- Links an air cylinder's rod to the slide table beside it, in a rivet feeder on a robot's wrist.
- Datum: rod axis, x toward the slide, z = 0 at the table's underside.
- Rod: M4 male thread, ending at z = −6, with a lock nut above.
- Table: underside from x = 16 to 29, y = −20 to 2; M3 threads at x = 22.5, y = −4 and −14.
- Room: a fixed chute holder reaches x = −7 and is passed on every stroke. Below, the gripper's pin comes up to z = −16. In front, the plate that carries the gripper is screwed to the table at x = 29 and hangs down past this link.
- Force 47 N down and 40 N up, at 300 mm/s, about twelve double strokes a minute.
- Light, as it moves with the slide.
- Oil mist, 5 to 40 °C; 400 a year.

Rod and table lie side by side, so a flat plate under both is the shortest link. It measures 34.5 × 25 × 6 mm with 2 mm corners and is milled from 6061. It ends 6 mm behind the rod's axis, which leaves 1 mm to the chute holder.

The rod screws into an M4 thread through the full 6 mm, and the nut locks it from above. Two M3 screws go up into the table through 3.4 mm holes.

The push acts 22.5 mm from these screws. At their line, 47 N × 22.5 mm bears on (25 − 6.8) × 6² / 6 = 109 mm³, or 10 MPa. The plate also pries on the screws: it tips about its far edge, 6 mm behind them, so they share 47 × 28.5 / 6 = 223 N. That is 112 N each, little for an M3. The thickness therefore comes from the rod's thread rather than from bending.

The part in build123d (millimetres):

```python
"""Rod yoke. The origin is the middle of the robot's flange face; the brief's datum lies at (99, 9, -218), with its axes parallel to these."""

import math
from dataclasses import dataclass
from build123d import *

PITCH = {3: 0.5, 4: 0.7, 5: 0.8, 6: 1, 8: 1.25, 10: 1.5}
CLEARANCE = {3: 3.4, 4: 4.5, 5: 5.5, 6: 6.6, 8: 9, 10: 12}
COUNTERBORE = {3: 6.5, 4: 8, 5: 10, 10: 22}
CLAMP_END = 92
LINK_T, CYLINDER_X, CYLINDER_Y = 6, 99, 9  # the plate's thickness, and x and y of the rod's axis
SLIDE_END = -218
SLIDE_X = 128
CUT = Mode.SUBTRACT
WAYS = {"+X": (1, 0, 0), "-X": (-1, 0, 0), "+Y": (0, 1, 0), "-Y": (0, -1, 0), "+Z": (0, 0, 1), "-Z": (0, 0, -1)}


def on(way, x=0, y=0, z=0):
    """A work plane through a point, looking along an axis."""
    return Plane((x, y, z), x_dir=(0, 1, 0) if way[1] == "X" else (1, 0, 0), z_dir=WAYS[way])


def shape(points):
    """A face inside points (x, y), or (x, y, radius) where the corner is round."""
    with BuildSketch() as sketch:
        with BuildLine():
            Polyline(*(p[:2] for p in points), close=True)
        make_face()
        for x, y, radius in (p for p in points if len(p) == 3):
            fillet(sketch.vertices().sort_by_distance((x, y, 0))[0], radius)
    return sketch.face()


def oblong(x0, x1, y0, y1, r=0):
    return shape([(*p, r) if r else p for p in ((x0, y0), (x1, y0), (x1, y1), (x0, y1))])


def pad(faces, low, high, at=Plane.XY, taper=0, mode=Mode.ADD):
    """Extrudes a sketch from one height over a work plane to another."""
    with BuildSketch(at.offset(low)) as sketch:
        add(faces)
    extrude(sketch.sketch, amount=high - low, taper=taper, mode=mode)


def turn(profile, at=Plane.XY, mode=Mode.ADD):
    """Revolves a profile of (radius, height) about a work plane's normal."""
    with BuildSketch(Plane(at.origin, at.x_dir, -at.y_dir)) as sketch:
        add(shape(profile) if isinstance(profile, (list, tuple)) else profile)
    revolve(sketch.sketch, Axis(at.origin, at.z_dir), mode=mode)


@dataclass(frozen=True)
class Holes:
    """Holes into a face; kind: drill, tap, ream or spot-face. above: metal that stands over the face; sink: a counterbore through it."""
    name: str
    face: Plane
    points: tuple
    d: float
    depth: float
    kind: str = "drill"
    through: bool = True
    above: float = 0
    sink: float = 0
    fine: float = 0

    @property
    def pitch(self):
        return self.fine or PITCH[self.d]

    @property
    def drill(self):
        return round(self.d - 0.2, 1) if self.kind == "ream" else round(self.d - self.pitch if self.kind == "tap" else self.d, 2)

    @property
    def drill_depth(self):
        return self.depth + (0.15 if self.through else 2.5 * self.pitch if self.kind == "tap" else 1 * (self.kind == "ream"))

    def room(self):
        top, r, core, deep = self.above + 0.01, self.d / 2, self.drill / 2, -self.drill_depth
        mouth = [(self.sink / 2, top), (self.sink / 2, 0), (r, 0)] if self.sink else [(r, top)]
        step = [(r, -self.depth), (core, -self.depth)] if core < r else []
        end = [(r, deep), (0, deep)] if self.through or self.kind == "spot-face" else [*step, (core, deep), (0, deep - core * math.tan(math.radians(20)))]
        with BuildPart() as hole:
            turn([(0, top), *mouth, *end])
        return [self.face * Pos(*p) * hole.solid() for p in self.points]

    def threads(self):
        return [dict(thread(self.d, self.face.from_local_coords(p), self.face.from_local_coords((*p, -self.depth)), self.pitch)) for p in self.points]


@dataclass(frozen=True)
class Screws:
    """A screwed joint: the heads bear on the face, and the thread begins one grip under it."""
    standard: str
    d: int
    length: int
    face: Plane
    points: tuple
    grip: float

    @property
    def bought(self):
        return f"{self.standard} M{self.d}x{self.length}"

    def clear(self, face=None, above=0, depth=None):
        return Holes(f"for M{self.d} screws", face or self.face, self.points, CLEARANCE[self.d], depth or self.grip, above=above, sink=COUNTERBORE[self.d] if above else 0)

    def tapped(self, face=None, through=0):
        depth = through or round(self.length - self.grip + 2 * PITCH[self.d], 1)
        return Holes(f"for M{self.d} screws", face or self.face.offset(-self.grip), self.points, self.d, depth, "tap", bool(through))


def thread(d, start, end, pitch=None, male=False):
    return {"male": male, "d": d, "pitch": pitch or PITCH[d], "from": list(start), "to": list(end)}


def machine(features):
    add([room for feature in features for room in feature.room()], mode=CUT)


CAP = "ISO4762"
CENTRE = ((0, 0),)
YOKE_SCREWS = Screws(CAP, 3, 12, on("-Z", SLIDE_X - 6.5, 0, SLIDE_END - LINK_T), ((0, -5), (0, 5)), LINK_T)
YOKE_CUTS = (YOKE_SCREWS.clear(), Holes("for the piston rod", on("-Z", CYLINDER_X, CYLINDER_Y, SLIDE_END - LINK_T), CENTRE, 4, LINK_T, "tap"))


@dataclass(frozen=True)
class Prism:
    """A piece of one outline, between two heights over a work plane."""
    outline: Face
    low: float
    high: float
    at: Plane


YOKE = Prism(oblong(CLAMP_END + 1, SLIDE_X - 0.5, -CYLINDER_Y - 6, 10, 2), -SLIDE_END, LINK_T - SLIDE_END, on("-Z"))
prism = YOKE
features = YOKE_CUTS

with BuildPart() as piece:
    pad(prism.outline, prism.low, prism.high, prism.at)
    machine(features)

result = piece.part
```
